- **Job:** guides a 0.6 mm braided line out of a rover's winch housing, carries the roller that the line bends over, and holds a felt that wipes off sand.
- **Datum:** outer face of the housing's boss, on the eye's axis; z out of the housing, y up.
- **Housing:** nylon boss, 15 mm across and 3.5 mm deep.
- **Spool:** its axis is parallel to x at z = -39. The line leaves its underside at a radius of 11 to 25 mm.
- **Roller:** 8 mm across, 4 mm wide, with a round groove 1 mm deep for the line, on a 2 × 12 mm pin. Its axis is parallel to the spool's, at y = 0, z = 5.3.
- **Felt:** 8 mm across, 2 mm thick, on the spool's side.
- **Line:** 100 N, with jerks to 315 N. It may hang straight down, which loads the roller with up to 490 N, or be pulled upward off the roller.
- **Surroundings:** dry sand. 3 a year.

A dusty line would saw through soft metal, so the eye is 7075 with an anodised skin. It is turned first, then milled.

An 11 mm shank, 3.5 mm long, is bonded in the boss, and the 13 mm head rests on its face. A flat on the shank sets the angle, because a twisted roller would shed the line.

The head has a 4.2 mm slot for the roller, with cheeks 4.4 mm thick in the middle. The 12 mm pin reaches 3.9 mm into each, so at 490 N it presses on them with 245 / (2 × 3.9) = 31 MPa. The pin's holes are 2.04 mm, for retaining compound.

The line rises through a 5 mm bore. When pulled upward it leaves the roller and would bend over a sharp edge, so a ball-milled groove gives it a 2 mm radius there. The slot's mouth is rounded to 1 mm for sideways pulls. At its upper end, where it breaks out of the head's side, a plain slot would leave sharp edges: a line pulled upward and sideways can bend over the cheeks' edges there, and one pulled upward and back over the housing bends over the floor's. So the cheeks' ends are rounded to 1.2 mm, which the mouth's 1 mm can follow without a corner, and the floor's to 0.5 mm, half its thickness. The floor ends 0.2 mm inside the head's side, so that its round meets the cheeks' cleanly, and the groove runs out before that round. The slot's lower end is the same. An 8 mm pocket, 2.5 mm deep, takes the felt.

CAD program (FreeCAD, mm):

```python
"""Tether eye. The line leaves the housing through the felt wiper, and runs over the roller between the eye's cheeks. z is out of the housing, y up."""

import math

import FreeCAD as App
import Part
from FreeCAD import Vector

EYE_D = 13
EYE_T = 8
EYE_BORE = 5
EYE_SLOT, EYE_FLOOR, EYE_ROUND = 4.2, 1, 1                       # for the roller
EYE_END = 1.2                                    # round of the cheeks' ends; over EYE_ROUND, so that the mouth's round can follow it
FLOOR_IN, FLOOR_ROUND = 0.2, 0.5                 # the floor's ends: so far inside the head's side, and their round
EYE_BEND, EYE_GROOVE, EYE_GROOVE_DEEP = 2, 2, 0.1                # a line that is pulled upward bends on this radius, in a round groove
GROOVE_OUT, GROOVE_RISE = 5.5, 0.09              # the groove runs out on the floor at this y, rising so much per mm
SHANK_D, SHANK_L, SHANK_FLAT = 11, 3.5, 0.6
ROLLER_AT = 5.3
ROLLER_PIN = 2
WIPER_D = 8
WIPER_SEAT = 2.5
LEAD = 0.3                                       # lead-in chamfers


def half_section(points):
    """The (radius, z) outline of a round piece."""
    corners = [Vector(r, 0, z) for r, z in points]
    return Part.Face(Part.makePolygon(corners + corners[:1]))


def cheeks_section():
    """Both sides of the slot, with round ends for a line that is pulled upward and sideways."""
    r = EYE_D / 2
    x = EYE_SLOT / 2 + EYE_END
    middle = Vector(x, math.sqrt((r - EYE_END) ** 2 - x ** 2), 0)  # of an end's round
    inner = Vector(EYE_SLOT / 2, middle.y, 0)
    outer = middle * (r / middle.Length)
    way = (inner - middle) + (outer - middle)
    tip = middle + way * (EYE_END / way.Length)
    low_inner, low_tip, low_outer = [Vector(p.x, -p.y, 0) for p in (inner, tip, outer)]
    cheek = Part.Face(Part.Wire([
        Part.Arc(low_inner, low_tip, low_outer).toShape(),
        Part.Arc(low_outer, Vector(r, 0, 0), outer).toShape(),
        Part.Arc(outer, tip, inner).toShape(),
        Part.LineSegment(inner, low_inner).toShape(),
    ]))
    return [cheek, cheek.rotated(Vector(0, 0, 0), Vector(0, 0, 1), 180)]


# shank and floor
EYE_SECTION = [(SHANK_D / 2 - LEAD, -SHANK_L), (SHANK_D / 2, LEAD - SHANK_L), (SHANK_D / 2, 0), (EYE_D / 2 - FLOOR_IN, 0), (EYE_D / 2 - FLOOR_IN, EYE_FLOOR), (0, EYE_FLOOR), (0, -SHANK_L)]
EYE_GROOVE_AT = EYE_BORE / 2 - EYE_GROOVE + EYE_GROOVE_DEEP, EYE_FLOOR + EYE_GROOVE  # its middle: y in the bore, z where it runs out on the slot's floor
ROLLER_BORE = ROLLER_PIN + 0.04

eye = half_section(EYE_SECTION).revolve(Vector(0, 0, 0), Vector(0, 0, 1), 360)
rim = [e for e in eye.Edges if isinstance(e.Curve, Part.Circle) and abs(e.CenterOfMass.z - EYE_FLOOR) < 1e-4]
eye = eye.makeFillet(FLOOR_ROUND, rim)

# the cheeks, with the slot between them; their outer edges are rounded all the way round
eye = eye.fuse([cheek.extrude(Vector(0, 0, EYE_T)) for cheek in cheeks_section()]).removeSplitter()
eye = eye.makeFillet(EYE_ROUND, [e for e in eye.Edges if abs(e.CenterOfMass.z - EYE_T) < 1e-4])

# the flat keeps the eye's roller square to the spool
eye = eye.cut(Part.makeBox(2 * EYE_D, EYE_D, SHANK_L, Vector(-EYE_D, SHANK_D / 2 - SHANK_FLAT, -SHANK_L)))

eye = eye.cut(Part.makeCylinder(WIPER_D / 2, WIPER_SEAT, Vector(0, 0, -SHANK_L)))
eye = eye.cut(Part.makeCylinder(EYE_BORE / 2, SHANK_L + EYE_FLOOR, Vector(0, 0, -SHANK_L)))

# on a pit's floor the line rises off the roller, into this groove
y, z = EYE_GROOVE_AT
radius = EYE_BEND + EYE_GROOVE
rise = math.atan(GROOVE_RISE)
start = Vector(0, y, -SHANK_L)
corner = Vector(0, y, z - (GROOVE_OUT - y) * GROOVE_RISE)
end = Vector(0, EYE_D, z + (EYE_D - GROOVE_OUT) * GROOVE_RISE)
tangent = radius * math.tan((math.pi / 2 - rise) / 2)
bend_start = corner - Vector(0, 0, tangent)
bend_end = corner + Vector(0, math.cos(rise), math.sin(rise)) * tangent
bend_middle = bend_start + Vector(0, radius, 0)
to_corner = corner - bend_middle
path = Part.Wire([
    Part.LineSegment(start, bend_start).toShape(),
    Part.Arc(bend_start, bend_middle + to_corner * (radius / to_corner.Length), bend_end).toShape(),
    Part.LineSegment(bend_end, end).toShape(),
])
groove = Part.Wire([Part.makeCircle(EYE_GROOVE, start, Vector(0, 0, 1))])
eye = eye.cut(path.makePipeShell([groove], True, False))

# the roller's pin, through both cheeks
eye = eye.cut(Part.makeCylinder(ROLLER_BORE / 2, 2 * EYE_D, Vector(-EYE_D, 0, ROLLER_AT), Vector(1, 0, 0)))

result = eye.removeSplitter()
Part.show(result)
```
